The feeler of a 150 mm depth gauge must enter a 4 mm round hole, touch the bottom with a face of at least 45 HRC, and carry up to 30 N. At zero depth its tip is flush with the gauge's face; measured back from there, two 1 mm rivets at 181 and 191 mm join it to a flat slider plate that ends at 169.8 mm. It slides in a beam's groove 3.6 mm wide and 1.9 mm deep, and near the face a fixed wall closes the groove only 0.02 mm below the level of the slider plate, so the sliding length must not rub there. The gauge is used dry, among fine chips, and 4,000 are needed a year.

A flat section uses the shallow groove best. The rod is 195 mm long and 3.2 mm wide, cut from 420 flat wire, drilled, hardened and ground. It has 0.2 mm of room on each side.

The first 20 mm is a 2 mm thick foot, seated on the slider plate. Beyond it the underside is ground back 0.1 mm, so the rod clears the fixed wall by 0.12 mm. The 1.9 mm section has a diagonal of 3.72 mm and enters the 4 mm hole.

The rivet holes are 1.05 mm, countersunk to 1.8 mm on the groove side so that the heads set flush. At 30 N the two rivets see about 17 MPa in shear. Through the foot and the 2 mm slider plate they grip 4 mm, so 5 mm rivets leave 1 mm to upset into hole and countersink.

The weak spot is bowing, and it sets the thickness. In a groove 1.9 mm deep, 0.3 mm of room for chips leaves a 1.5 mm section. With 150 mm out and a tip that can skid, that would give way at about 20 N, a third under the 30 N; it would carry 30 N only out to about 121 mm. A stiff enough rod would leave under 0.1 mm of that groove for chips.

So the section is 1.9 mm, and the beam's designer is asked to deepen the groove from 1.9 to 2.3 mm, which leaves 0.7 mm of the beam's 3 mm there. The rod keeps 0.3 mm of groove for chips, but its foot doesn't fit the shallower groove, so the two must change together. Held at the face, with 150 mm out, the rod carries π² × 200,000 × (3.2 × 1.9³ / 12) / (4 × 150²), or about 40 N. What it has over 30 N also covers the give of the rod between foot and face.

CAD program (FreeCAD, mm):

```python
"""Depth rod: x from its inner end, 195 mm behind the tip; z from the slider plate, up into the groove."""

import FreeCAD as App
import Part
from FreeCAD import Vector

ROD_L, ROD_W = 195, 3.2
ROD_T, ROD_FOOT, ROD_PLAY = 2, 20, 0.1  # beyond its foot it is ground back, to clear the fixed wall
ROD_RIVETS, RIVET_D, RIVET_HEAD = (4, 14), 1.05, 1.8  # a 1 mm rivet swells to fill its hole

rod = Part.makeBox(ROD_L, ROD_W, ROD_T, Vector(0, -ROD_W / 2, 0))
rod = rod.cut(Part.makeBox(ROD_L, ROD_W, ROD_PLAY, Vector(ROD_FOOT, -ROD_W / 2, 0)))

for x in ROD_RIVETS:
    rod = rod.cut(Part.makeCylinder(RIVET_D / 2, ROD_T, Vector(x, 0, 0)))
    # 90 degree countersink: as deep as its radius
    head_r = RIVET_HEAD / 2
    rod = rod.cut(Part.makeCone(0, head_r, head_r, Vector(x, 0, ROD_T - head_r)))

result = rod
Part.show(result)
```
